The front of a small two-wheel-drive robot rests on a loose 19 mm steel ball that must roll in every direction. This part holds the ball and joins it to the beams of an 8 mm building system.

Datum: midway between the two upper pins, in the middle of the part's thickness.
- Upper pins, 4.8 mm, run front to rear at 16 mm left and right. They pass right through into beams before and behind.
- Lower pins lie 16 mm below those and enter from the front.
- The beams' faces are 4.1 mm ahead and 4.1 mm behind. Each pin has a 6 mm collar, 1.7 mm long, centred 4 mm from the datum, and the lower pins end in a 5.5 mm snap lip.
- The ball's centre is 30.3 mm below the datum.
- The control unit's underside is 12 mm above it.

The ball carries up to 6.4 N. It weighs 28 g, must stay in when the robot is lifted, and must come out by hand for cleaning. Yearly need: 10,000.

One ABS moulding does both jobs, a U-shaped bracket with a cup beneath, so there is no joint between them to work loose.

The U is 7.8 mm thick, which leaves 0.2 mm to each beam. Its pin holes are 4.9 mm, with recesses at both mouths for collars and lips. Spare holes in the bar and on the outer sides keep it useful in other builds.

The ball bears on the crown of a socket with 0.2 mm more radius, and stands 4.7 mm out of the cup. Four slots part the cup into fingers. The front and rear ones carry hooks that reach 0.45 mm inside the ball's widest radius. They spring aside when the ball is pushed in or pulled out, and stand clear of it while it rolls. The pull-out force needs a test.

The ball runs dry, so it drags; at friction of 0.3 that is 1.9 N under the full 6.4 N.

The mould opens front to rear, and the cup's core draws downward between the hooks. The holes in the outer sides need two more cores, which draw to the left and to the right.

The model, in CadQuery:

```python
"""Caster bracket. The origin lies 8 mm above the brief's datum; z points up and -y to the front."""

import math
import cadquery as cq

LEAN, CORE_LEAN = math.tan(math.radians(0.6)), math.tan(math.radians(1))  # draft of walls, and of bosses and holes
PITCH = 8
BEAM = 7.8  # width and thickness
HALF = BEAM / 2
HOLE_D, RECESS_D, RECESS_AT = 4.9, 6.2, 3.1  # the recess begins this far from a beam's middle
HOLE_LEAN = math.tan(math.radians(0.7))
PIN_BORE = 3
CASTER_X = 2 * PITCH
CASTER_BAR = -3 * PITCH
BALL_D, BALL_Z, BALL_PLAY, BALL_GRIP = 19, -38.3, 0.2, 0.45
CUP_D, CUP_END, CUP_SLOT, CUP_SLOT_TOP = 22, -43.1, 3, -34.5
HOOK_Y, HOOK_W, HOOK_TOP, HOOK_WINDOW = BALL_D / 2 - BALL_GRIP, 7, -41.9, 6.9  # the hooks stand clear of the running ball
FAR = 90  # beyond any piece
SIDES = (1, -1)


def section(*size):
    """A circle by its diameter, or a rectangle by width, height and corner radius."""
    if len(size) == 1:
        return cq.Sketch().circle(size[0] / 2)
    width, height, radius = size
    sketch = cq.Sketch().rect(width, height)
    return sketch.vertices().fillet(radius) if radius else sketch


def drafted(axis, root, tip, size, *places, lean=LEAN):
    """A boss, rib or pocket with draft. It has its size at the root and narrows toward the tip."""
    way = 1 if tip > root else -1
    taper = math.degrees(math.atan(lean))
    body = cq.Workplane("XY").placeSketch(section(*size)).extrude(abs(tip - root), taper=taper).val()
    bodies = []
    for u, v in places or [(0, 0)]:
        origin, x_dir, normal = {
            "X": ((root, u, v), (0, 1, 0), (way, 0, 0)),
            "Y": ((u, root, v), (1, 0, 0), (0, way, 0)),
            "Z": ((u, v, root), (1, 0, 0), (0, 0, way)),
        }[axis]
        bodies.append(body.moved(cq.Location(cq.Plane(origin, x_dir, normal))))
    return cq.Workplane("XY").newObject(bodies)


def posts(axis, root, tip, d, *places, lean=CORE_LEAN):
    """Round bosses or holes with draft, d across at the tip."""
    return drafted(axis, root, tip, (d + 2 * lean * abs(tip - root),), *places, lean=lean)


def pin_holes(body, axis, middle, *places, mouths=SIDES):
    """Holes for pins through a beam's thickness. Each widens toward its mouths, which have a recess for the pin's lip."""
    waist = middle if len(mouths) == 2 else middle - mouths[0] * PITCH / 2
    for way in mouths:
        mouth = middle + way * PITCH / 2
        body = body.cut(posts(axis, mouth, waist, HOLE_D, *places, lean=HOLE_LEAN))
        body = body.cut(posts(axis, mouth, middle + way * RECESS_AT, RECESS_D, *places))
    return body


def mirrored(points):
    """A symmetric outline from its right half."""
    return [*points, *((-u, v) for u, v in reversed(points))]


socket = BALL_D / 2 + BALL_PLAY
centre = BALL_Z - BALL_PLAY  # the ball bears on the socket's crown

# frame
frame_size = (2 * CASTER_X + BEAM, BEAM - CASTER_BAR + 2 * PITCH, HALF)
frame_at = (0, CASTER_BAR / 2 + PITCH)
bracket = drafted("Y", 0, -HALF, frame_size, frame_at).union(drafted("Y", 0, HALF, frame_size, frame_at))
for way in SIDES:
    bracket = bracket.cut(
        drafted("Y", way * HALF, 0, (2 * CASTER_X - BEAM + 0.1, 2 * (PITCH - CASTER_BAR - HALF), 0.6), (0, PITCH))
    )
bracket = bracket.cut(cq.Workplane("XY").box(2 * FAR, 2 * FAR, FAR, centered=(True, True, False)))
for s in SIDES:
    bracket = bracket.union(
        cq.Workplane("YZ", origin=(s * CASTER_X - (BEAM - 0.1) / 2, 0, 0)).circle((BEAM - 0.1) / 2).extrude(BEAM - 0.1)
    )

# cup
cup = (
    cq.Workplane("XZ")
    .polyline([
        (0, CASTER_BAR - 3),
        (HALF - 0.3, CASTER_BAR - 3),
        (HALF - 0.2, CASTER_BAR - HALF),
        (CUP_D / 2, CUP_SLOT_TOP + 3.5),
        (CUP_D / 2, CUP_END + 0.4),
        (CUP_D / 2 - 0.4, CUP_END),
        (0, CUP_END),
    ])
    .close()
    .revolve(360, (0, 0, 0), (0, 1, 0))
    .edges(cq.selectors.NearestToPointSelector((0, 0, CUP_SLOT_TOP + 3.5)))
    .fillet(4)
)
bracket = bracket.union(cup)

hollow = (
    cq.Workplane("XY", origin=(0, 0, centre))
    .sphere(socket, angle1=0, angle2=90)
    .union(posts("Z", CUP_END, centre, 2 * socket))
    .intersect(
        cq.Workplane("YZ", origin=(-FAR, 0, 0))
        .polyline(mirrored([(socket, CUP_END), (HOOK_Y, HOOK_TOP - 0.3), (HOOK_Y, 0)]))
        .close()
        .extrude(2 * FAR)
    )
)
bracket = bracket.cut(hollow)

# The front and rear fingers each hold the ball by a hook under a window.
for s in SIDES:
    bracket = bracket.cut(
        drafted("Y", s * (CUP_D / 2 + 1), s * HOOK_Y, (HOOK_W, HOOK_WINDOW, 0), (0, HOOK_TOP + HOOK_WINDOW / 2))
    )

# The four slots that part the cup into springy fingers.
slot = (
    cq.Workplane("YZ", origin=(-CUP_D / 2 - 1, 0, 0))
    .polyline(mirrored([(CUP_SLOT / 2 + 0.2, CUP_END - 1), (CUP_SLOT / 2, CUP_SLOT_TOP)]))
    .close()
    .extrude(CUP_D + 2)
    .edges("|X and >Z")
    .fillet(1.4)
)
for angle in (45, -45):
    bracket = bracket.cut(slot.rotate((0, 0, 0), (0, 0, 1), angle))

# pin holes
bracket = pin_holes(
    bracket, "Y", 0,
    *[(s * CASTER_X, z) for s in SIDES for z in (-PITCH, CASTER_BAR)],
    (-PITCH, CASTER_BAR),
    (PITCH, CASTER_BAR),
)
bracket = bracket.cut(
    cq.Workplane("XZ", origin=(0, HALF, 0)).center(0, CASTER_BAR + 0.5).circle(PIN_BORE / 2).extrude(BEAM)
)  # coring
for s in SIDES:
    bracket = pin_holes(bracket, "X", s * CASTER_X, (0, 0), (0, -2 * PITCH), mouths=[s])
    for way in SIDES:  # on the arms' inner faces the recesses are channels
        for z, height in ((1, RECESS_D + 2.1), (-2 * PITCH, RECESS_D + 0.1)):
            bracket = bracket.cut(
                drafted("Y", way * HALF, 0, (2.1, height, 0), (s * (CASTER_X - RECESS_AT - 1), z))
            )

result = bracket
```
